At the end of each drone arm, a housing joins the tube to the motor and shelters its speed controller. Datum: where the motor's upright axis meets the tube's; the tube comes from −x; mm.

- Tube: 25 across, ends at x −32, with a 3.1 hole on top at x −58 for a 3 mm rivet. It must not turn or pull out.
- Two plates, 2 thick, close it: undersides at z 6.5 and −13.5. Each is 56.6 across and runs in tangents to a neck 17 wide at x −30. Four M3 screws at radius 23.5, 45° off x, draw them together.
- Between them lies the controller: 37 × 24 × 16, stepped out to x 25.2, with a 2 mm pad on top.
- Leads with a 15.5 × 8 plug pass from tube to housing.
- Motor: 40 N upward, 1 N m about its axis.
- Rain: the controller is potted and its sockets are sealed, and the lower plate has a 3 mm drain hole at x −25.
- 18,000 a year.

The plates leave 18 mm between them, exactly controller and pad, so the housing can be a simple ring. It is moulded in PA6-GF30, 60 mm across with a 2.7 mm wall, and has a recess at each end for a plate.

Thrust acts 54 mm from the middle of the tube's seat: 40 × 54 = 2.2 N m. A seat 44 mm long spreads that, and three gussets each side, 2.4 mm thick at the root, carry it into the ring.

The seat would need draft to leave its core and would then grip the tube at one end only. It is moulded with stock and bored true to 25 mm. A slit below and two M3 pinch screws clamp it; the rivet on top fixes the angle.

The mould parts at the tube's axis, so the ring's outside tapers toward both rims. The gussets lie across its opening, though, and would lock the steel between them: these gaps, up to 5 mm deep, need a slide from each side, which can form the pinch holes too. Parallel faces would drag on the slides, so the gussets have 1° of draft a face and thin outward, from 2.4 mm at the tube's socket to 2 mm where they run into the ring's flank. A 17.6 mm passage lets the plug through. The plates have no seal; rain that seeps past them runs out at the drain.

CAD program (CadQuery, mm):

```python
"""Motor pod."""

import math
import cadquery as cq

DRAFT = 1
M3_CLEAR = 3.2
M3_INSERT_HOLE = 4
TUBE_D, TUBE_WALL, TUBE_L, TUBE_AT = 25, 1, 325, 6
MOTOR_AT = 363
POD_D, POD_LOW, POD_RIM, POD_WALL, POD_NECK = 60, -13.5, 9, 2.7, (-33.5, 8)
POD_RIB_NECK, POD_RIB_T, POD_RIBS = (-41, 13), 2.4, (-6, 0, 6)  # gussets between cup and socket; thickness at the root
SOCKET_D, SOCKET_MOUTH, POD_LUGS, POD_LUG_Z, RIVET_AT = 29.2, -76, (-67, -51), -18.3, -58
TUBE_END = TUBE_AT + TUBE_L - MOTOR_AT
LUG_HALF = 6
SLIT = 1.5
LEAD_WAY_D, LEAD_WAY_Z = 17.6, -2.5  # from pod to tube; an XT60 plug passes
SEAT_STOCK = (0.06, 0.46)  # the tube's seat is cored with draft and bored true: stock a side at mouth and shoulder
PLATE_D, PLATE_T, PLATE_Z, PLATE_NECK, PLATE_SCREW_R = 56.6, 2, 6.5, (-30, 8.5), 23.5
RIVET_HOLE = 3.1
ESC_Z = POD_LOW + PLATE_T
POD_RIVET_GRIP = 2.5
RIVET_SEAT = TUBE_D / 2 - TUBE_WALL + POD_RIVET_GRIP


def teardrop(d, neck, z, grow=0):
    """A circle that runs on in two tangents to a flat neck; grow moves every side outward."""
    x, y = neck
    turn = math.atan2(y, x) - math.acos(d / 2 / math.hypot(x, y))
    radius = d / 2 + grow
    x, y = x - grow, y + grow / math.tan(turn / 2)
    tangent = (radius * math.cos(turn), radius * math.sin(turn))
    return (
        cq.Workplane("XY", origin=(0, 0, z))
        .moveTo(tangent[0], -tangent[1])
        .threePointArc((radius, 0), tangent)
        .lineTo(x, y)
        .lineTo(x, -y)
        .close()
    )


def lug_outline(plane, at, radius, reach):
    """A round screw lug whose drafted sides run up by reach."""
    x, y = at
    return (
        cq.Workplane(plane)
        .moveTo(x - radius, y)
        .threePointArc((x, y - radius), (x + radius, y))
        .lineTo(x + radius + 0.12 * reach, y + reach)
        .lineTo(x - radius - 0.12 * reach, y + reach)
        .close()
    )


def tube_seat(stock=(0, 0)):
    """Seat for a 25 mm tube, with a lead-in and a shoulder, and the way for the leads; stock is left at mouth and shoulder."""
    seat = (
        cq.Workplane("XY")
        .polyline([
            (SOCKET_MOUTH, 0),
            (TUBE_END, 0),
            (TUBE_END, TUBE_D / 2 - stock[1]),
            (SOCKET_MOUTH + 1, TUBE_D / 2 - stock[0]),
            (SOCKET_MOUTH, TUBE_D / 2 + 0.6),
        ])
        .close()
        .revolve(360, (0, 0, 0), (1, 0, 0))
    )
    lead_way = cq.Workplane("YZ", origin=(TUBE_END, 0, LEAD_WAY_Z)).circle(LEAD_WAY_D / 2).extrude(6, both=True)
    return seat.union(lead_way)


def pinch_holes():
    points = [(x, POD_LUG_Z) for x in POD_LUGS]
    plane = cq.Workplane("XZ", origin=(0, LUG_HALF, 0))
    clearance = plane.pushPoints(points).circle(M3_CLEAR / 2).extrude(2 * LUG_HALF)
    inserts = plane.pushPoints(points).circle(M3_INSERT_HOLE / 2).extrude(4)
    return clearance.union(inserts)


def gusset():
    """One gusset about z = 0. It thins toward both sides, where slides leave the gaps between the gussets."""
    ridge, edge = (POD_RIB_T / 2 + (POD_RIB_NECK[1] - y) * math.tan(math.radians(DRAFT)) for y in (0, POD_D / 2))
    section = (
        cq.Workplane("YZ", origin=(POD_RIB_NECK[0] - 1, 0, 0))
        .polyline([(0, ridge), (-POD_D / 2, edge), (-POD_D / 2, -edge), (0, -ridge), (POD_D / 2, -edge), (POD_D / 2, edge)])
        .close()
        .extrude(POD_D / 2 + 2 - POD_RIB_NECK[0])
    )
    return (
        teardrop(POD_D - 1, POD_RIB_NECK, 0).extrude(POD_RIB_T, taper=3)
        .union(teardrop(POD_D - 1, POD_RIB_NECK, 0).extrude(-POD_RIB_T, taper=3))
        .intersect(section)
    )


def pod_room():
    """The room inside the ring, with its screw bosses left standing, and the seats of both plates."""
    depth = PLATE_Z - ESC_Z
    boss_w = 7 + 2 * depth * math.tan(math.radians(DRAFT))
    bosses = (
        cq.Workplane("XY", origin=(0, 0, ESC_Z))
        .polarArray(PLATE_SCREW_R + 2, 45, 360, 4)
        .slot2D(4 + boss_w, boss_w)
        .extrude(depth, taper=DRAFT)
    )
    room = (
        teardrop(POD_D - 2 * POD_WALL, (PLATE_NECK[0] - 0.2, PLATE_NECK[1] - 1.5), PLATE_Z)
        .extrude(-depth, taper=DRAFT)
        .cut(bosses)
    )
    reach = SOCKET_D / 2
    grow = reach * math.tan(math.radians(DRAFT))
    for z, side in ((PLATE_Z, 1), (ESC_Z, -1)):
        room = room.union(
            teardrop(PLATE_D + 0.4, (PLATE_NECK[0] - 0.2, PLATE_NECK[1] + 0.1), z + side * reach, grow)
            .extrude(-side * reach, taper=DRAFT)
        )
    return room


def pod_moulding():
    """A ring between two aluminium plates, with a socket for the tube."""
    pod = (
        teardrop(POD_D, POD_NECK, 0).extrude(POD_LOW, taper=DRAFT)
        .union(teardrop(POD_D, POD_NECK, 0).extrude(POD_RIM, taper=DRAFT))
        .faces("<Z").edges().fillet(0.4)
    )
    for z in POD_RIBS:
        pod = pod.union(gusset().translate((0, 0, z)))
    pod = pod.union(
        cq.Workplane("YZ", origin=(SOCKET_MOUTH, 0, 0))
        .circle(SOCKET_D / 2)
        .extrude(PLATE_NECK[0] + 1.5 - SOCKET_MOUTH)
    )
    for x in POD_LUGS:
        pod = pod.union(lug_outline("XZ", (x, POD_LUG_Z), 4, 7).extrude(LUG_HALF, both=True))
    rivet_seat = cq.Solid.makeCone(3.4, 3.6, 1, cq.Vector(RIVET_AT, 0, RIVET_SEAT), cq.Vector(0, 0, 1))
    pod = pod.cut(cq.Workplane(obj=rivet_seat)).cut(pod_room()).cut(tube_seat(SEAT_STOCK))

    slit_low, slit_h = (SLIT + 0.4) / 2, 12
    slit_high = slit_low - slit_h / math.tan(math.radians(89))
    slit = (
        cq.Workplane("YZ", origin=(SOCKET_MOUTH, 0, POD_LUG_Z - 5))
        .polyline([(-slit_low, 0), (slit_low, 0), (slit_high, slit_h), (-slit_high, slit_h)])
        .close()
        .extrude(POD_LUGS[1] + 9 - SOCKET_MOUTH)
    )
    rivet_hole = cq.Workplane("XY", origin=(RIVET_AT, 0, 0)).circle(RIVET_HOLE / 2).extrude(SOCKET_D)
    screw_hole = cq.Solid.makeCone(M3_CLEAR / 2, M3_CLEAR / 2 + 0.3, PLATE_Z - ESC_Z)
    screw_holes = (
        cq.Workplane("XY", origin=(0, 0, ESC_Z))
        .polarArray(PLATE_SCREW_R, 45, 360, 4)
        .eachpoint(lambda loc: screw_hole.moved(loc), True)
    )
    return pod.cut(slit).cut(pinch_holes()).cut(rivet_hole).cut(screw_holes)


result = pod_moulding().cut(tube_seat())
```
